- Carries one 100 W servo in a robot's shoulder and lets its belt be tightened from below.
- Datum: the motor's axis. The motor hangs underneath, shaft up: 40 mm square, pilot 30 mm, two M4 screws on a 46 mm circle at 45° and 225°.
- The housing offers two downward pads with M4 threads at (30, 38.7) and (30, -37.3). A floor lies 5.5 mm below the pads, open under the motor and the cable post, with 10 mm access holes under both threads and under (22, -47.3).
- The belt runs to a pulley at (-25, 64.7); the motor must shift 2 mm each way along y. Belt pull: up to 50 N.
- Keep clear of that pulley's hub, 34 mm across, and of an equal one at (-25, -63.3). A second motor's mount begins beyond x -25.
- A cable post hangs from an M4 thread at (-4, -24.3).
- 400 a year.

The gap under the pads is 5.5 mm, so this is a flat plate 5 mm thick, milled from 6061. Five millimetres also gives the motor's M4 screws seven turns, and takes its pilot in a 30.06 mm bore.

Two slots, 4.5 mm wide with 2 mm of travel each way, let the plate slide along y. Both screws sit over access holes, so they can be loosened from below. A 3.5 mm hole above the third access hole takes a hook, which pulls the motor away from its pulley until the belt is tight.

A plain rectangle of 57 x 99 mm would cover all these points, but within its 2 mm of travel its corners would run into both pulley hubs. So the plate is wide only round the motor, and narrows to a strip on the side away from the hubs, where the screws and hook are. The cable post's thread lies inside the wide part. Milling makes bore, slots and threads in one clamping.

The model, in CadQuery:

```python
"""Motor bridge."""

from math import cos, radians, sin
import cadquery as cq


def polar(radius, angle, centre=(0, 0)):
    return (centre[0] + radius * cos(radians(angle)), centre[1] + radius * sin(radians(angle)))


def ring(circle, count, start=0, centre=(0, 0)):
    return [polar(circle / 2, start + 360 * k / count, centre) for k in range(count)]


def both_y(*points):
    return [(x, side * y) for x, y in points for side in (1, -1)]


CLEARANCE = {2: 2.4, 2.5: 2.9, 3: 3.4, 4: 4.5, 5: 5.5, 6: 6.6, 8: 9}
PLAY = 0.06  # of a pilot in its seat
SERVO_100 = dict(size=40, length=82, flange=5, pilot=30, circle=46, holes=2, shaft=8, out=25)
ARM_MOTOR_X = 25
ARM_MOTOR_Y = -0.7
BRIDGE_T = 5
BRIDGE_TAKE_UP = 2
BRIDGE_SCREWS = both_y((55, 38))
BRIDGE_HOOK = (47, -48)
LEAD_CLIP_AT = (21, -25)


def outline_plate(points, thickness):
    """A polygonal plate; the third number of each point rounds that corner."""
    plate = cq.Workplane("XY").polyline([p[:2] for p in points]).close().extrude(thickness)
    for x, y, radius in points:
        plate = plate.edges(cq.selectors.NearestToPointSelector((x, y, thickness / 2))).fillet(radius)
    return plate


def servo_screws(servo, centre=(0, 0)):
    return ring(servo["circle"], servo["holes"], 45, centre)


def make_motor_bridge():
    """Each motor has its own; it is pulled along its slots by a hook to tighten the belt.
    The origin lies midway between the two pulleys, at the plate's underside; the motor's axis is at (25, -0.7)."""
    (x, y), (hook_x, hook_y), at = BRIDGE_SCREWS[0], BRIDGE_HOOK, (ARM_MOTOR_X, ARM_MOTOR_Y)
    inner, near, far = at[0] - SERVO_100["size"] / 2 - 2, LEAD_CLIP_AT[1] - 5, SERVO_100["size"] / 2 + 2
    corners = [
        (inner, near, 3),
        (hook_x - 5, near, 6.5),
        (hook_x - 5, hook_y - 5, 4),
        (hook_x + 5, hook_y - 5, 4),
        (x + 5, -y - 7, 4),
        (x + 5, y + 8, 4),
        (x - 6, y + 8, 4),
        (x - 6, far, 6.5),
        (inner, far, 3),
    ]
    slot_width = CLEARANCE[4]
    return (
        outline_plate(corners, BRIDGE_T)
        .faces(">Z")
        .workplane(origin=(0, 0, BRIDGE_T))
        .pushPoints([at])
        .hole(SERVO_100["pilot"] + PLAY)
        .pushPoints(servo_screws(SERVO_100, at) + [LEAD_CLIP_AT])
        .hole(4)
        .pushPoints([BRIDGE_HOOK])
        .hole(3.5)
        .pushPoints(BRIDGE_SCREWS)
        .slot2D(2 * BRIDGE_TAKE_UP + slot_width, slot_width, 90)
        .cutThruAll()
    )


result = make_motor_bridge()
```
